The upper run of a rubber-like toothed track on a pool robot has to be held up at one point between its two large wheels.

Interfaces, measured from the shoulder of a fixed plastic pin:
- Pin: 9.99 mm diameter at the shoulder, tapering evenly to 9.63 mm at 20.6 mm, where a 12 mm washer closes it. The shoulder is 11.4 mm across.
- Track teeth: from 1.8 to 22.8 mm; 4.2 mm high, 5.2 mm thick at the root, 3.2 mm at the tip.
- Tooth spacing is 10.7 mm along the band's middle, 1.6 mm above its inner face.
- Carry the band's inner face 17 to 21 mm from the pin's axis. It wraps about 27°.

Duty: 100 rpm both ways, 50 N radial when a track jams in reverse. It runs in pool water with some grit and gets no grease.

Make 60,000 a year.

Twelve teeth suit the band: 12 × 10.7 / 2π = 20.4 mm to its middle, less 1.6 mm, puts the inner face at 18.8 mm. The tooth tips are at 18.9 mm and carry the band there.

The roller is injection moulded in acetal, which runs on a plastic pin with only water between. It is 20 mm wide, leaving 0.6 mm of end play. The bore tapers with the pin, so the clearance stays at 0.2 mm a side from end to end; a straight bore would run on one end. At 50 N the pressure is 50 / (10 × 20) = 0.25 MPa.

The roots lie at 14.5 mm, just deeper than the track's teeth reach. A ring groove, 17.5 mm deep, separates hub and rim. It leaves both about 2.5 mm thick, so the moulding cools evenly and stays round. The bore has no flare at its inner end. One of 0.4 mm a side would open it to 11.2 mm and leave a ring under 0.1 mm wide to run against the 11.4 mm shoulder, and grit would wear it. The bore, 10.4 mm there, passes the pin's 9.63 mm end without a flare, and the ring is 0.5 mm wide.

CAD program (build123d, mm):

```python
"""Idler. z runs outward along the pin from the roller's inner face, which stands 0.3 mm off the pin's shoulder with the end play shared equally."""

import math
from build123d import *

PITCH = 10.4
REAR_TEETH, FRONT_TEETH, IDLER_TEETH = 32, 31, 12
BAND_IN = -1.0
TOOTH_TIP = -5.2
REAR_R, FRONT_R, IDLER_R = (n * PITCH / math.tau for n in (REAR_TEETH, FRONT_TEETH, IDLER_TEETH))
IDLER_W = 20
IDLER_PIN = 10


def slope(degrees):
    return math.tan(math.radians(degrees))


def polar(r, degrees, centre=(0, 0)):
    return (centre[0] + r * math.cos(math.radians(degrees)), centre[1] + r * math.sin(math.radians(degrees)))


def point(axis, at, u, v):
    """Across x the two sizes are (y, z), across y (x, z), across z (x, y)."""
    return Vector({"x": (at, u, v), "y": (u, at, v), "z": (u, v, at)}[axis])


def contour(axis, at, points):
    """A polygon across an axis; a corner with a third number is rounded by that radius."""
    spots, bends = [point(axis, at, *p[:2]) for p in points], []
    for before, here, after, corner in zip(spots[-1:] + spots[:-1], spots, spots[1:] + spots[:1], points):
        a, b = (before - here).normalized(), (after - here).normalized()
        half = math.radians(a.get_angle(b)) / 2
        bends.append([p for r in corner[2:] for p in (here + a * (r / math.tan(half)), here + (a + b).normalized() * (r / math.sin(half) - r), here + b * (r / math.tan(half)))] or [here])
    return Wire([e for a, b in zip(bends, bends[1:] + bends[:1]) for e in ([Edge.make_three_point_arc(*a)] if a[1:] else []) + [Edge.make_line(a[-1], b[0])]])


def turned(points):
    """An outline of (radius, z) turned about z."""
    return Solid.revolve(Face(contour("y", 0, points)), 360, Axis.Z)


def sprocket(teeth, z, root, tip, root_w, tip_w):
    """The outline of a wheel for the track, with a gap on x."""
    edges = []
    for k in range(teeth):
        middle, at_root, at_tip = (k + 0.5) * 360 / teeth, math.degrees(root_w / 2 / root), math.degrees(tip_w / 2 / tip)
        p = [(*polar(r, middle + a), z) for r, a in ((root, -at_root), (tip, -at_tip), (tip, at_tip), (root, at_root), (root, 180 / teeth), (root, 360 / teeth - at_root))]
        edges += [Edge.make_line(a, b) for a, b in zip(p[:3], p[1:4])] + [Edge.make_three_point_arc(*p[3:])]
    return Wire(edges)


def track_teeth(teeth, span, width):
    """An idler's teeth, drafted outward."""
    r, d = teeth * PITCH / math.tau, (span[1] - span[0]) * slope(0.5)
    return Solid.make_loft([sprocket(teeth, z, r + TOOTH_TIP - 0.15 - k * d, r + BAND_IN - k * d, width + 0.6 - 2 * k * d, width - 0.4 - 2 * k * d) for k, z in enumerate(span)], ruled=True)


r, bore = IDLER_R - 7.6, IDLER_PIN / 2 + 0.2
with BuildPart() as idler:
    add(track_teeth(IDLER_TEETH, (0, IDLER_W), 2.8))
    add(turned([(0, 0), (bore, 0), (bore - 0.17, IDLER_W), (0, IDLER_W)]), mode=Mode.SUBTRACT)  # no flare: the face round its inner end runs on the pin's shoulder
    add(turned([(bore + 2.2, IDLER_W), (bore + 2.4, 2.5), (r - 0.4, 2.5), (r - 0.2, IDLER_W)]), mode=Mode.SUBTRACT)

result = idler.part
```
